Job: drive the output gear of a high-torque servo. This is the most heavily loaded mesh, 516 N tangential at stall.

From the pinion's lower end, z up:
- It turns on a fixed hardened pin, 3 mm m6. Another gear's end face lies at z = -0.1 and a brass bush at z = 8.3.
- The output gear has 42 teeth, module 0.6, 20°, shift -0.35, 17.1 mm away, toothed from z = -2.1 to 5.1.
- A hardened wheel 2.5 mm thick drives it with 2.5 N·m. It occupies z = 5.7 to 8.2, and its socket has the form of 15 teeth of module 0.6 and shift +0.35, cut off at 9.68 mm diameter.

Lubrication is grease; the air is between -20 and 60 °C. Ten thousand are needed each year.

The centre distance leaves 2 x 17.1 / 0.6 - 42 = 15 teeth. Unshifted, 15 teeth would be undercut; a shift of +0.35 avoids that and thickens the roots.

The mesh shares 5.1 mm of face, so the load is 516 / (5.1 x 0.6) = 169 MPa, about 480 MPa at the root with a form factor of 0.35. That asks for hardened teeth: 16MnCr5, turned, hobbed and case-hardened.

The teeth run the whole 8.2 mm length, so the hob passes straight through. Over the top 2.5 mm the blank is turned down to 9.7 mm, and these shortened teeth drive in the wheel's socket. The step at z = 5.7 is the wheel's stop.

The bore is ground to 3.02 mm, which leaves running play on the pin even after the wheel's grip closes it slightly. Between bore and tooth roots there are 2.4 mm of steel. The length leaves 0.1 mm of end play at each end.

The model, in build123d:

```python
"""Third pinion."""

import math
from build123d import *

MESH = [(0.3, 13, 81, 0.4), (0.4, 13, 62, 0.35), (0.5, 12, 48, 0.4), (0.6, 15, 42, 0.35)]
PRESSURE_ANGLE = 20
BACKLASH = {0.3: 0.04, 0.4: 0.04, 0.5: 0.025, 0.6: 0.02}
PINION = [(m, z1, x) for m, z1, _, x in MESH]
Z_WHEEL = {1: (36.7, 38.1), 2: (38.6, 40.3), 3: (46.5, 49), 4: (38.7, 45.9)}  # faces that pass each other clear all end play
Z_PINION = {0: (36.3, 38.4), 1: (36.7, 40.7), 2: (42.8, 49), 3: (40.8, 49)}
Z_BELL = 45.9
Z_STUB = {1: Z_WHEEL[1], 2: (Z_PINION[2][0], Z_BELL), 3: Z_WHEEL[3]}  # where a wheel sits on its pinion
STUB_D = {1: 5.7, 2: 6.6, 3: 9.7}  # the pinions' teeth are turned down to a serration
MID_PIN = (3, 20)
PIN_PLAY = {1: 0.035, 2: 0.03, 3: 0.02}
GEAR_BORE = {n: MID_PIN[0] + play for n, play in PIN_PLAY.items()}
BREAK = 0.2


def span(heights):
    return heights[1] - heights[0]


def polar(r, angle):
    return r * math.cos(angle), r * math.sin(angle)


def tip_d(module, teeth, shift):
    return module * (teeth + 2 + 2 * shift)


def root_d(module, teeth, shift):
    return module * (teeth - 2.5 + 2 * shift)


def half_tooth(r, module, teeth, shift, thinning):
    """Half the angle that an involute tooth takes at radius r."""
    a = math.radians(PRESSURE_ANGLE)
    b = math.acos(min(module * teeth / 2 * math.cos(a) / r, 1))
    return (math.pi / 2 + 2 * shift * math.tan(a) - thinning / module) / teeth + math.tan(a) - a - math.tan(b) + b


def toothed(gear, over=0):
    """Outline of an involute gear with round roots and a tooth on +x; over lengthens the teeth."""
    module, teeth, _ = gear
    root, tip, pitch = root_d(*gear) / 2, tip_d(*gear) / 2 + over, 2 * math.pi / teeth
    heel = root + module / 4
    foot = max(heel, module * teeth / 2 * math.cos(math.radians(PRESSURE_ANGLE)))
    flank = [(r, half_tooth(r, *gear, BACKLASH[module])) for r in (foot, (foot + tip) / 2, tip)]
    with BuildLine() as tooth:
        for side in (-1, 1):
            ThreePointArc([polar(r, side * a) for r, a in flank])
            if foot > heel:
                Line(polar(heel, side * flank[0][1]), polar(foot, side * flank[0][1]))
        ThreePointArc([polar(tip, side * flank[2][1]) for side in (-1, 0, 1)])
        ThreePointArc(polar(heel, flank[0][1]), polar(root, pitch / 2), polar(heel, pitch - flank[0][1]))
    with BuildSketch() as outline:
        make_face([edge.rotate(Axis.Z, 360 * k / teeth) for k in range(teeth) for edge in tooth.edges()])
    return outline.sketch


def pinion_blank(n):
    """Half section of pinion n before hobbing, from its lower end up, as (radius, z)."""
    full, stub, length = tip_d(*PINION[n]) / 2, STUB_D[n] / 2, span(Z_PINION[n])
    step = span(Z_STUB[n])
    outline = [(stub - BREAK, 0), (stub, BREAK), (stub, step), (full, step), (full, length - BREAK), (full - BREAK, length)]
    return outline if Z_STUB[n][0] == Z_PINION[n][0] else [(r, length - z) for r, z in outline[::-1]]


n = 3

length = span(Z_PINION[n])
with BuildPart() as pinion:
    with BuildSketch(Plane.XZ):
        Polygon((GEAR_BORE[n] / 2, 0), *pinion_blank(n), (GEAR_BORE[n] / 2, length), align=None)
    revolve(axis=Axis.Z)
    with BuildSketch():
        Circle(tip_d(*PINION[n]))
        add(toothed(PINION[n], over=0.01), mode=Mode.SUBTRACT)
    extrude(amount=length, mode=Mode.SUBTRACT)

result = pinion.part
```
